The neck joins the head of a tabletop folding robot to an arm on its trunk. As the trunk rises, that arm draws the head back 15 mm and tips it 20 degrees.

Datum: midway between the two head screws, on the underside of the head's rear tab.
- Head: the tab is 2.4 mm thick, with holes for 1.7 mm screws 5 mm either side of the middle.
- Trunk arm: its pivot axis runs across the robot, 24.3 mm below the datum and 2.75 mm ahead of it. The arm has two cheeks with outer faces 8.7 mm from the middle, each taking a 1.7 mm screw from outside. Leads hang between the cheeks and must stay free.
- Room: the neck and its screw heads move in an opening 27.2 mm wide.
- Load: if the head jams, 14 N fore and aft at the pivot.
- Indoor use, 30 a year.

Leads hang in the middle, so the neck has to be a fork that straddles the trunk arm. Its prongs start 9 mm from the middle, which leaves 0.3 mm beside each cheek. They are 2.7 mm thick, and with the pivot heads the whole stays inside the 27.2 mm opening.

A jam puts 7 N on each prong, 19.7 mm below the seat. The root is 2.7 x 6.5 mm, so the stress is 7 x 19.7 / 19 = 7 MPa, which PLA carries easily. The prongs taper to 5.4 mm round eyes, where the bending has gone.

The seat block is 4.6 mm high, enough for the head screws to bite 3.6 mm. I print the neck in PLA, lying on one prong, so both prongs bend along their layers and not across them. The other prong then needs support, which is easy to pull out of an open fork.

CAD program (CadQuery, mm):

```python
"""Neck. A fork under the back of the head, whose eyes turn on the trunk's arm, here called the horn.

Drawn from the head's origin, under its chin: the brief's datum lies at (0, 38.25, 2.8). The robot faces -y, and z is up.
"""

import cadquery as cq

PLAY = 0.3  # between faces that pass each other
SMALL = 1.7  # thread-forming screws, which lock themselves; each enters two diameters or more
PILOT_D, CLEAR_D = {SMALL: 1.45}, {SMALL: 2.05}
LEAD_IN = 0.3
PILOT_EXTRA = 0.8  # past a screw's tip
WAIST = cq.Vector(0, 39, 80)
TRUNK_SPAN = cq.Vector(0, 49, 8)
CHEST = WAIST - TRUNK_SPAN
HEAD = cq.Vector(0, -61.5, 92.2)
HORN_PIN = (-16, -1.3)
HORN_X = (3.7, 8.7)
HEAD_BOTTOM = 2.8
NECK_T = 2.7
NECK_R = 2.7
NECK_SEAT = (35, 41.5)
NECK_SEAT_T = 4.6
TAIL_TAB_T, NECK_SCREW_X = 2.4, 5
NECK_SCREW_LENGTH = 6

NECK_X = (HORN_X[1] + PLAY, HORN_X[1] + PLAY + NECK_T)

horn = CHEST + cq.Vector(0, *HORN_PIN) - HEAD
seat = (HEAD_BOTTOM - NECK_SEAT_T, HEAD_BOTTOM)

# The seat, with a pilot hole and its lead-in for each neck screw
neck = (
    cq.Workplane("XY", origin=(0, sum(NECK_SEAT) / 2, seat[1]))
    .rect(2 * NECK_X[1], NECK_SEAT[1] - NECK_SEAT[0])
    .extrude(-NECK_SEAT_T)
    .pushPoints([(-NECK_SCREW_X, 0), (NECK_SCREW_X, 0)])
    .cskHole(
        PILOT_D[SMALL],
        PILOT_D[SMALL] + 2 * LEAD_IN,
        90,
        depth=NECK_SCREW_LENGTH - TAIL_TAB_T + PILOT_EXTRA,
    )
)

# One arm of the fork, with the eye for its pivot screw
side = cq.Workplane("YZ", origin=(NECK_X[0], 0, 0))
web = side.polyline([
    (horn.y - NECK_R, horn.z),
    (horn.y + NECK_R, horn.z),
    (NECK_SEAT[1], seat[0]),
    (NECK_SEAT[0], seat[0]),
]).close().extrude(NECK_T)
arm = (
    side.moveTo(horn.y, horn.z)
    .circle(NECK_R)
    .extrude(NECK_T)
    .union(web)
    .moveTo(horn.y, horn.z)
    .circle(CLEAR_D[SMALL] / 2)
    .cutThruAll()
)

result = neck.union(arm).union(arm.mirror("YZ"))
```
